When a quadcopter is packed, each folded arm, a little over 2 kg with its motor, must be kept from swinging. The clip does this from the neighbouring arm. It turns on an upright M4 bolt, the datum, between two lugs that stand 16 mm apart and end 20 mm above and below the middle. A wave washer of 0.6 mm working height shares that gap. From its parked place along the arm the clip swings 41° by hand, until it encloses the folded arm's round nose: 40 mm in diameter, 7.5 mm long, with its axis level, at the lugs' middle height and 62.5 mm from the bolt, and its end abreast of the bolt. Parked, it must reach less than 7 mm from the bolt's plane toward the arm, where the ends of two of the arm's bolts stand. Flat stops on both lugs end the swing either way: they stand 6.5 mm from the clip's middle plane and reach at least 12 mm out from the bolt. 400 a year, used outdoors.

Near the end of its swing the clip's tip moves along the nose's axis, so a ring can slip over the nose from its end. The ring stands 62.5 mm from the pivot, with a 40.5 mm bore and a 4.5 mm wall. On the entry side the bore flares by 0.6 mm over 3 mm, which guides it on. The ring is open at the front, 33 mm wide, between two short horns.

The body is 13 mm thick, so its sides meet the lugs' stops, and it reaches 6.5 mm toward the arm when parked. It is 40 mm tall at the lugs and about 30 mm where it meets the ring, which makes it stiff against the arm's weight. Twelve small windows lighten it.

The knuckle is 15.4 mm high, which leaves the washer its 0.6 mm; its friction holds the clip in either position. PA12 powder printing forms ring, lattice and knuckle in one piece without a tool, and the nylon does not scratch the nose.

The part in FreeCAD (millimetres):

```python
"""Stowage clip. Swings out over the round nose of the neighbouring pod, once that arm is folded; a wave washer in its pivot keeps it there. Origin on its pivot."""

import math
import FreeCAD as App
import Part
from FreeCAD import Vector

CLIP_X, CLIP_Y, CLIP_T, CLIP_KNUCKLE, CLIP_H = 292, -39, 13, 16, 40
CLIP_BORE = 40.5
CLIP_WALL = 4.5
CLIP_MOUTH = 33
CLIP_FLARE, CLIP_WASHER_GAP = (0.6, 3), 0.6
HINGE_X, HINGE_Y, FOLD_ANGLE = 390, 30, 139
CLIP_SHUT = 180 - FOLD_ANGLE
CLIP_REACH = HINGE_Y + (HINGE_Y - CLIP_X) * math.cos(math.radians(CLIP_SHUT)) + (HINGE_X + CLIP_Y) * math.sin(math.radians(CLIP_SHUT))

half, root, ring, mouth = CLIP_T / 2, CLIP_T / 2 + 0.5, CLIP_BORE / 2, CLIP_MOUTH / 2
flare, flare_l = CLIP_FLARE


def slab(points):
    """An outline of (x, z) points, through the clip's full thickness."""
    corners = [Vector(x, -half, z) for x, z in points]
    return Part.Face(Part.makePolygon(corners + corners[:1])).extrude(Vector(0, CLIP_T, 0))


centre, across = Vector(CLIP_REACH, -half, 0), Vector(0, 1, 0)

clip = slab([(root, -CLIP_H / 2), (28, -15), (CLIP_REACH - 14, -16), (CLIP_REACH - 14, 16), (28, 15), (root, CLIP_H / 2)])
added = [Part.makeCylinder(ring + CLIP_WALL, CLIP_T, centre, across)]
for s in (1, -1):
    added.append(slab([(CLIP_REACH + x, s * z) for x, z in ((10, mouth), (31, mouth), (30, mouth + 10), (10, mouth + 5))]))
clip = clip.multiFuse(added).removeSplitter()

clip = clip.cut(Part.makeCylinder(ring, CLIP_T, centre, across))
clip = clip.cut(slab([(CLIP_REACH + x, z) for x, z in ((0, -mouth), (14, -mouth), (38, -mouth - 10), (38, mouth + 10), (14, mouth), (0, mouth))]))
for i in range(3):
    for j in range(4):
        x, z = 22.5 + (i - 1) * 9, (j - 1.5) * 7.2
        clip = clip.cut(Part.makeBox(6, CLIP_T, 4.8, Vector(x - 3, -half, z - 2.4)))
clip = clip.cut(Part.makeCone(ring + flare, ring - flare, 2 * flare_l, centre, across))

r, bottom, height = half - 0.5, -CLIP_KNUCKLE / 2, CLIP_KNUCKLE - CLIP_WASHER_GAP
top_left, bottom_left = Vector(0, r, bottom), Vector(0, -r, bottom)
bottom_right, top_right = Vector(root + 1, -r, bottom), Vector(root + 1, r, bottom)
outline = Part.Wire([
    Part.Arc(top_left, Vector(-r, 0, bottom), bottom_left).toShape(),
    Part.LineSegment(bottom_left, bottom_right).toShape(),
    Part.LineSegment(bottom_right, top_right).toShape(),
    Part.LineSegment(top_right, top_left).toShape(),
])
knuckle = Part.Face(outline).extrude(Vector(0, 0, height))
knuckle = knuckle.cut(Part.makeCylinder(2.15, height, Vector(0, 0, bottom)))

result = clip.fuse(knuckle).removeSplitter()
Part.show(result)
```
